Two of these support a bearing block between the side walls of an aluminium truss, one on each side, 50 a year in all. On cooling to 115 K the truss slides 0.3 mm lengthwise past the block, yet the block's height, under about 4 N in total, must not change. Measured outwards from the block's side face, which has an M2.5 thread, the truss wall lies between 0.25 and 3.25 mm and has a level slot 4.65 mm high; the screw has to be fully tightened without gripping the wall, and the block's height must be free to settle until then.

The screw should clamp something other than the wall, so it clamps this sleeve against the block. At 3.6 mm long, the sleeve reaches 0.35 mm beyond the wall's outer face, and the truss stays free to slide under the screw's head.

The outside is 4.6 mm, which leaves 0.05 mm in the slot: enough to move, little enough to hold the height. The bore is 3 mm on a 2.5 mm screw, so the sleeve can shift 0.25 mm any way and find its place in the slot before it is tightened.

Phosphor bronze slides dry on aluminium, where oil is ruled out by the vacuum. The part is turned, drilled and parted off from bar, then faced on the parted end. A 0.3 mm chamfer leads one end into the slot.

The part in OpenSCAD (millimetres):

```openscad
// Truss sleeve.

$fn = 96;

LEAD_IN = 0.3;
SLIDE_D = 4.6;
SLIDE_BORE = 3;
SLIDE_L = 3.6;
C = LEAD_IN;
C2 = 2 * LEAD_IN;
SLIDE_OUTSIDE = [[SLIDE_D - C2, 0], [SLIDE_D, C], [SLIDE_D, SLIDE_L]];
profile = concat(SLIDE_OUTSIDE, [[SLIDE_BORE, SLIDE_L], [SLIDE_BORE, 0]]);

rotate_extrude()
    polygon([for (p = profile) [p[0] / 2, p[1]]]);
```
